A motion platform's base needs a cable tray along one edge that gathers the looms of six actuators. Datum: the tray's middle on the base plate; x runs along it, and the inner side faces the electrics.

- Two looms enter at the ends, held by clamps with M4 screws at x = ±394. Further M4 threads lie at x = ±100, all on the middle line.
- Four more looms come in from the inner side through two covered channels. These meet the tray at x = ±286, at 60°, and are 50 mm wide.
- All six leave on the inner side through a channel 112 mm wide at x = 108.
- Each loom is up to 14 mm thick; three lie side by side.
- A snap-on lid is 60 mm wide. Its lips are 57.6 mm apart and end 19 mm above the base. Their 0.5 mm catches reach up to 22 mm.
- Edge of the base: 72 mm outward. Corner blocks at both ends leave room for a tray 818 mm long. 100 a year.

The lid needs a fine bead all along both walls, which sheet bending can't form. An extruded 6063 profile has it for nothing, so the tray is a sawn length of 816 mm with 1.2 mm walls.

It is 60 mm wide, enough for three looms abreast. Near the top each wall steps inward, so that the lid's lips lie flush with the tray's sides. Its 0.5 mm bead then catches them from above.

Three notches are milled in the inner wall. Two are 76 mm wide: a 50 mm channel at 60° opens 58 mm of wall, and the rest is room for cables to bend. The third is 130 mm wide, from x = 51 to 181, and takes in the whole outgoing channel.

All notches stop 3 mm above the base, so the tray stays in one piece along its floor. Four 4.5 mm holes fasten it; the outer two also hold the loom clamps.

The model, in CadQuery:

```python
"""Feed duct."""

import cadquery as cq

CLEAR = {3: 3.4, 4: 4.5, 5: 5.5, 6: 6.6, 8: 9, 10: 11, 16: 17.5}
DUCT_L = 816
DUCT_W = 60
DUCT_H = 28
DUCT_T = 1.2
DUCT_LIP = 9
BARB = 0.5
CLAMP_AT = 394
DUCT_SCREWS = (-CLAMP_AT, -100, 100, CLAMP_AT)
NOTCH_AT, NOTCH_W, NOTCH_SILL = 286, 76, 3
BRANCH_Y = 108
FEED_NOTCH = 130


def both_sides(half):
    return half + [(-y, z) for y, z in half[::-1]]


STEP_Y, STEP_Z, BEAD_Z, TROUGH_H = DUCT_W / 2 - DUCT_T - BARB, DUCT_H - DUCT_LIP - 0.5, DUCT_H - DUCT_LIP + 3, DUCT_H - DUCT_T
TROUGH = both_sides([(DUCT_W / 2, 0), (DUCT_W / 2, STEP_Z), (STEP_Y, STEP_Z), (STEP_Y, BEAD_Z), (STEP_Y + BARB, BEAD_Z + BARB), (STEP_Y + BARB, TROUGH_H - 2), (STEP_Y, TROUGH_H), (STEP_Y - DUCT_T, TROUGH_H),
                     (STEP_Y - DUCT_T, STEP_Z - DUCT_T), (DUCT_W / 2 - DUCT_T, STEP_Z - DUCT_T), (DUCT_W / 2 - DUCT_T, DUCT_T)])
DUCT_NOTCHES = [(-NOTCH_AT, NOTCH_W), (NOTCH_AT, NOTCH_W)]
FEED_NOTCHES = DUCT_NOTCHES + [(BRANCH_Y + 8, FEED_NOTCH)]
notches = FEED_NOTCHES

duct = cq.Workplane("YZ").polyline(TROUGH).close().extrude(DUCT_L / 2, both=True)
screws = (
    cq.Workplane("XY")
    .pushPoints([(x, 0) for x in DUCT_SCREWS])
    .circle(CLEAR[4] / 2)
    .extrude(DUCT_H, both=True)
)
duct = duct.cut(screws)
for x, width in notches:
    notch = cq.Workplane("XY").box(width, 10, DUCT_H, centered=(True, True, False))
    duct = duct.cut(notch.translate((x, -DUCT_W / 2, NOTCH_SILL)))

result = duct
```
